This wheel drives a rubber track from a hydraulic travel drive. Two per machine, 240 a year. Datum: the drive's axis and the track's middle plane.

The track has steel cross bars, rounded to a 14 radius on the side facing the wheel. Wrapped round, their centres lie on radius 222, 18 degrees apart. Between them are pockets 46 wide, with a rubber floor at radius 240.

The drive offers a 240 mm seat and, 8 inboard of the middle plane, a flange face of 304 diameter with twelve M14 threads on a 276 circle. The wheel slips on from outboard over a barrel of 239.5.

Torque is 7.3 kN m, 8.3 at peak, in both directions. Sand and stones are carried in with the track, and the wheel should outlast several tracks.

Wear in grit decides the material: 42CrMo4, with the teeth induction hardened. At 240 a year the wheel is a casting with 3 mm of stock on its teeth. The bore and web are turned, and the teeth are milled before they are hardened: left as cast, they would need draft, which the part as drawn lacks, and would stray by about 1 mm, too much for the seats below.

It has 20 seats of 14.2 radius, 0.2 over the bars, with flanks opening at 38 degrees. Tips at radius 237 stay 3 off the pocket's floor. The rim is 36 wide, 5 clear on each side in the pocket. If one bar took the whole peak, 8.3 / 0.222 = 37 kN would push it against the side of its seat, which is 14.2 x (1 - sin 38) = 5.5 high up to the flank: 37,400 / (36 x 5.5) = about 190 MPa on average, which the hardened teeth bear.

The web is 16 thick where it bolts on and widens to the rim between 330 and 380 diameter, which leaves almost 18 of steel under each seat. Twelve M14 bolts at 80 kN grip with 12 x 80 x 0.12 x 0.138 = 15.9 kN m, nearly twice the peak, so the bolts are not loaded in shear.

The part in build123d (millimetres):

```python
"""Sprocket."""

from math import cos, hypot, radians, sin, sqrt
from build123d import *

AXLE_Z = 270
SPROCKET_TEETH = 20
CORE_R = 14
CORE_Z = 48
BOLTS = 12
BOLT_HOLE = 15.5
CASE_D = 240
SPROCKET_PCD = 276
WEB_HALF = 8
SPROCKET_R, SPROCKET_HALF, SPROCKET_WEB_D, SPROCKET_RIM_D, SEAT_R, FLANK = 237, 18, 330, 380, CORE_R + 0.2, 38


def polygon(points, plane=Plane.XY, radius=None):
    """A face through the points; radius rounds the corners given as {index: radius}."""
    with BuildSketch() as sketch:
        with BuildLine():
            Polyline(*points, close=True)
        make_face()
        for index, r in (radius or {}).items():
            fillet(sketch.vertices().sort_by_distance((*points[index], 0))[0], r)
    return plane * sketch.sketch


def broken(outline):
    """An outline with its chamfers drawn in, as (diameter, z)."""
    points = []
    for k, (d, z, *chamfer) in enumerate(outline):
        for other in (outline[k - 1], outline[(k + 1) % len(outline)]) if chamfer else ():
            share = chamfer[0] / hypot((other[0] - d) / 2, other[1] - z)
            points.append((d + (other[0] - d) * share, z + (other[1] - z) * share))
        points += [] if chamfer else [(d, z)]
    return points


def section(outside, inside=0):
    """Half the section of a round piece; inside is a second outline, or the diameter of a plain bore."""
    if not isinstance(inside, list):
        lead = (0.5,) if inside else ()
        inside = [(inside, outside[0][1], *lead), (inside, outside[-1][1], *lead)]
    return polygon([(d / 2, z) for d, z in broken(outside + inside[::-1])], Plane.XZ)


def both_ways(half):
    """A symmetric outline from its half on the +z side, which is given from the end toward the middle."""
    return [(d, -z, *c) for d, z, *c in half] + half[::-1]


def on_circle(d, count, start=0):
    return [(d / 2 * cos(a), d / 2 * sin(a)) for a in (radians(start + 360 * k / count) for k in range(count))]


def sprocket_teeth(z, less=0):
    """The sprocket's outline with a seat for a core on +x; less takes metal off all round."""
    centre, r, tip, lean = AXLE_Z - CORE_Z, SEAT_R + less, SPROCKET_R - less, radians(FLANK)
    x, y = centre - r * sin(lean), r * cos(lean)
    along = -(x * cos(lean) + y * sin(lean)) + sqrt((x * cos(lean) + y * sin(lean)) ** 2 + tip**2 - x * x - y * y)
    top = (x + along * cos(lean), y + along * sin(lean))
    with BuildLine() as gap:
        Line((top[0], -top[1]), (x, -y))
        ThreePointArc((x, -y), (centre - r, 0), (x, y))
        Line((x, y), top)
        RadiusArc(top, Vector(top[0], -top[1]).rotate(Axis.Z, 360 / SPROCKET_TEETH), -tip)
    return Pos(0, 0, z) * Face(Wire([edge.rotate(Axis.Z, 360 * k / SPROCKET_TEETH) for k in range(SPROCKET_TEETH) for edge in gap.edges()]))


dish = [(SPROCKET_WEB_D, WEB_HALF), (SPROCKET_RIM_D, SPROCKET_HALF), (2 * SPROCKET_R + 2, SPROCKET_HALF)]
with BuildPart() as part:
    revolve(section(both_ways(dish), [(CASE_D, -WEB_HALF, 1), (CASE_D, WEB_HALF, 1)]), Axis.Z)
    extrude(sprocket_teeth(0), SPROCKET_HALF, both=True, mode=Mode.INTERSECT)
    with Locations(*on_circle(SPROCKET_PCD, BOLTS, 180 / BOLTS)):
        Hole(BOLT_HOLE / 2)

result = part.part
```
